Inside a transformer's oil tank, a 480 V stud, 30 mm thick, passes through a 56 mm hole in the earthed wall, and an insulator has to carry the stud's clamping force to that wall. Measured inward from the wall's inner face, which is flat for 92 mm, a 56 x 84 mm cushion takes the first 2 mm, and the outer porcelain's 53 mm shank reaches 15.4 mm in. A live steel ring, 30.5 x 66 mm and 9.5 mm thick, starts at 30 mm behind another 2 mm cushion; on it sits the 63 mm rim of a disc spring that presses with 13.5 kN, in warm mineral oil, and 800 pieces are used a year.

The part is pressed between two cushions and stands in hot oil between live and earthed steel, which suits porcelain. It is round throughout, so it is turned from a wet pug and fired, with no mould. Both end faces are ground.

The two cushions leave 30 - 2 - 2 = 26 mm for its height. The outside is 84 mm, as the wall's cushion.

A recess 58 mm wide and 16 deep faces the wall and takes in 13.4 mm of the shank. Thus overlapped, the porcelains leave no straight way from stud to wall. The shank ends 2.6 mm above the recess's floor, so the clamp never presses one porcelain on the other.

The spring's rim, at 31.5 mm radius, lies outside the recess's 29, but the stiff steel ring on its soft cushion spreads the force over the 10 mm floor too. Spread evenly, it presses with 13,500 / 2,600 = 5.2 MPa. Taken as a strip that overhangs 29 - 16 = 13 mm, the floor then sees 3 x 5.2 x 13² / 10² = 26 MPa in bending, about half of the 50 MPa that plain electrical porcelain bears. The porcelain's wall carries the whole force at 13,500 / 2,900 = 4.7 MPa. The 32 mm bore still passes the stud if fired 3% small.

The part in build123d (millimetres):

```python
"""LV back ring; z = 0 is its face toward the spring, 28 mm in from the tank's wall, and z runs toward that wall."""

from build123d import *

BACK_RING = (32, 84, 26)
BACK_RECESS = (58, 16)


def outline(*corners):
    """A sketch through corners (u, v) or (u, v, radius)."""
    points = [corner[:2] for corner in corners]
    clockwise = sum(a[0] * b[1] - a[1] * b[0] for a, b in zip(points, points[1:] + points[:1])) < 0
    with BuildSketch() as sketch:
        Polygon(*(points[::-1] if clockwise else points), align=None)
        for u, v, radius in (corner for corner in corners if len(corner) == 3):
            fillet(sketch.vertices().sort_by_distance((u, v, 0))[0], radius)
    return sketch.sketch


bore, outside, height = BACK_RING
recess, floor = BACK_RECESS[0] / 2, height - BACK_RECESS[1]
with BuildPart() as back:
    with BuildSketch(Plane.XZ):
        add(outline((bore / 2, 0), (outside / 2, 0, 6), (outside / 2, height, 1), (recess, height, 1), (recess, floor, 2), (bore / 2, floor, 1)))
    revolve(axis=Axis.Z)

result = back.part
```
